Along the far side of a roller conveyor runs a guide, and this is the half nearer the machine, 1,285 mm long. A forklift lowers 2,000 kg stacks onto the rollers, sometimes 45 mm too far over, and the guide has to bring them into line. Distances run from the joint with the other half, heights from the floor. Rollers of 89 mm, axes 95 high, cross the guide's plane at 175, 524, 873 and 1,222 mm. Under each lies a channel 80 mm wide, from 12 to 44 high. Upright ribs support the guide from behind at 0, 349, 698 and 1,048 mm. A photo eye looks through at 761 mm, 175 high, and needs a clear view of 20 mm. Sliding stacks push with up to 5.9 kN. Sixty a year, for a dusty hall.

The guide must catch a stack on its way down and then hold it straight. I use S235 sheet, 4 mm, laser cut and folded once. Up to 205 mm it stands upright, 66 mm above the roller tops. From there to 355 it leans out at 20 degrees: 150 x tan 20 = 55 mm of catch for the 45 asked. The fold also stiffens the sheet between ribs.

Four notches, open at the bottom, let the finished guide be lowered over the rollers. They are 96 wide, 3.5 mm clear of each side of the roller and 8 mm of the channel, and end 3.5 mm above the roller. The lower edge is 20 mm off the floor. The eye looks through a 26 mm hole.

The model, in CadQuery:

```python
"""Inner guide."""

import math
import cadquery as cq

PITCH = 15.875
ROLLER_LINKS = 22
AXIS_Z = 95
ROLLER_XS = [1835 + k * ROLLER_LINKS * PITCH for k in range(8)]
GUIDE_T = 4
GUIDE_Z = 20
GUIDE_KNEE = 205
GUIDE_TOP = 355
GUIDE_FLARE = 20
GUIDE_L = 1285
GUIDE_X = (ROLLER_XS[0] + ROLLER_XS[-1]) / 2
RIB_XS = [GUIDE_X + k * ROLLER_LINKS * PITCH for k in range(-3, 4)]
RIB_T = 10
TAB_REACH = 58
EYE_HOLE = 26
WAIT_SENSOR = (RIB_XS[1] - RIB_T / 2 - TAB_REACH, 175)


def guide_lean(z):
    return (z - GUIDE_KNEE) * math.tan(math.radians(GUIDE_FLARE))


y = GUIDE_T / 2
flare = math.radians(GUIDE_FLARE)
miter = y * math.tan(flare / 2)
top_y = y + guide_lean(GUIDE_TOP)
dy, dz = y * math.cos(flare), y * math.sin(flare)

# the folded sheet, sharp at the knee, then bent with an inner radius of GUIDE_T
guide = (
    cq.Workplane("YZ")
    .polyline([
        (0, GUIDE_Z),
        (GUIDE_T, GUIDE_Z),
        (GUIDE_T, GUIDE_KNEE - miter),
        (top_y + dy, GUIDE_TOP - dz),
        (top_y - dy, GUIDE_TOP + dz),
        (0, GUIDE_KNEE + miter),
    ])
    .close()
    .extrude(-GUIDE_L)
    .edges("|X")
    .edges(cq.selectors.NearestToPointSelector((-GUIDE_L / 2, GUIDE_T, GUIDE_KNEE)))
    .fillet(GUIDE_T)
    .edges("|X")
    .edges(cq.selectors.NearestToPointSelector((-GUIDE_L / 2, 0, GUIDE_KNEE)))
    .fillet(2 * GUIDE_T)
)

slots = (
    cq.Workplane("XZ")
    .pushPoints([(x - GUIDE_X, 0) for x in ROLLER_XS])
    .slot2D(2 * AXIS_Z + 96, 96, 90)
    .extrude(-GUIDE_T)
)
eye = (
    cq.Workplane("XZ")
    .center(WAIT_SENSOR[0] - GUIDE_X, WAIT_SENSOR[1])
    .circle(EYE_HOLE / 2)
    .extrude(-GUIDE_T)
)

result = guide.cut(slots).cut(eye)
```
